The rotor of an air capacitor needs its shaft: 300 a year. The shaft is live and carries up to 15 A at 13.56 MHz from a contact nut to the blades.

Datum is the front face of the front frame; distances run rearward. The front bush, 8 mm bore, has its flange face at 11 mm, with a 0.5 mm shim behind it. The rear bush, also 8 mm, runs from 166 to 176 mm.

Between them go 38 blades of 1 mm and 37 spacers of 2.5 mm, nominally from 21.75 to 152.25 mm. Their bores are 10.1 mm, the blades' with a flat. Sheet tolerance can change the stack by 5 mm, and it must be centred between fixed blades, 0.75 mm away.

In front of the datum, the M8 contact nut and its jam nut fill 3 to 11 mm, and a plastic gear with a 6 mm bore 12 to 23 mm; a 2 mm pin crosses the gear's hub at 20 mm. Worst torque at the gear is 0.56 N m. Contact springs push the shaft forward with 8 N.

The shaft is a conductor first, so it is brass with silver plating, turned in steps that let each part slide on from its own end.

The middle is 10 mm in diameter, with a flat that clocks the blades. At both ends it has 14 mm of M10x1 thread. Two nuts clamp the stack there and can shift it until the blades run centred, whatever the sheet's real thickness. A fixed shoulder could not do that.

The journals are 7.95 mm for the 8 mm bushes. At the front, the shoulder bears on the shim and a groove, 7.6 mm in diameter and 0.9 mm wide, takes a circlip, so the front frame alone locates the shaft. The rear shoulder stops 5 mm short of its bush, and the shaft can lengthen as it warms.

An M8 thread takes the contact nut. The gear's seat is 5.96 mm with a 2 mm cross hole for a pin; 0.56 N m puts about 93 N on each side of it.

CAD program (OpenSCAD, mm):

```openscad
// Rotor shaft. z runs rearward, and the datum, the front frame's front face, is at z = 35.

$fn = 96;

PLATE = 10;
SHAFT = 6;
SHAFT_PLAY = 0.04;
FLAT = 0.5;
BUSH_FLANGE = 1;
CROSS_PIN = 2;
KNOB_L = 24;
STRAP = 1;
STRAP_Y = PLATE + KNOB_L;
FRAME_T = 10;
SPUR_HUB_L = 6;
WHEEL_L = 11;
WHEEL_Y = 12;
BLADE_T = 1;
BLADE_GAP = 0.75;
BLADE_SPACER = BLADE_T + 2 * BLADE_GAP;  // both stacks are cut from the same sheets, and so keep the same pitch
BLADE_PITCH = BLADE_T + BLADE_SPACER;
FRAME_Y = STRAP_Y + STRAP;
BUS_Y = FRAME_Y + FRAME_T;
BUS_L = 10;
STATOR_Y = BUS_Y + BUS_L;  // first stator blade
ROTOR_Y = STATOR_Y + BLADE_PITCH / 2;  // first rotor blade
REAR_FRAME_Y = 202;
ROTOR_D = 10;
JOURNAL = 7.95;
ROTOR_SHIM = 0.5;
CLIP_GROOVE = [7.6, 0.9];  // diameter, width
CHAMFER = 0.5;
eps = 0.01;

// Round steps along z, each as [diameter, where it ends]
CLIP_Y = FRAME_Y - CLIP_GROOVE[1];
ROTOR_STEPS = [
    [SHAFT - SHAFT_PLAY, WHEEL_Y + WHEEL_L],
    [JOURNAL, CLIP_Y],
    [CLIP_GROOVE[0], FRAME_Y],
    [JOURNAL, BUS_Y + BUSH_FLANGE + ROTOR_SHIM],
    [ROTOR_D, REAR_FRAME_Y - 6],
    [JOURNAL, REAR_FRAME_Y + FRAME_T]
];
ROTOR_FLAT = [ROTOR_Y - 2, ROTOR_STEPS[4][1]];

// Round steps from start, with both ends chamfered
module steps(start, runs, c) {
    last = len(runs) - 1;
    r0 = runs[0][0] / 2;
    r1 = runs[last][0] / 2;
    end = runs[last][1];
    rotate_extrude()
        polygon(concat(
            [[0, start], [r0 - c, start], [r0, start + c]],
            [for (i = [0 : last - 1], j = [i, i + 1]) [runs[j][0] / 2, runs[i][1]]],
            [[r1, end - c], [r1 - c, end], [0, end]]
        ));
}

// The flat that clocks the blades, toward +x
module flat(d, start, end) {
    translate([d / 2 - FLAT, -d, start])
        cube([d / 2 + FLAT, 2 * d, end - start + eps]);
}

difference() {
    steps(WHEEL_Y, ROTOR_STEPS, CHAMFER);
    flat(ROTOR_D, ROTOR_FLAT[0], ROTOR_FLAT[1]);
    translate([0, 0, WHEEL_Y + SPUR_HUB_L / 2])
        rotate([0, 90, 0])
            cylinder(d = CROSS_PIN, h = SHAFT, center = true);
}
```
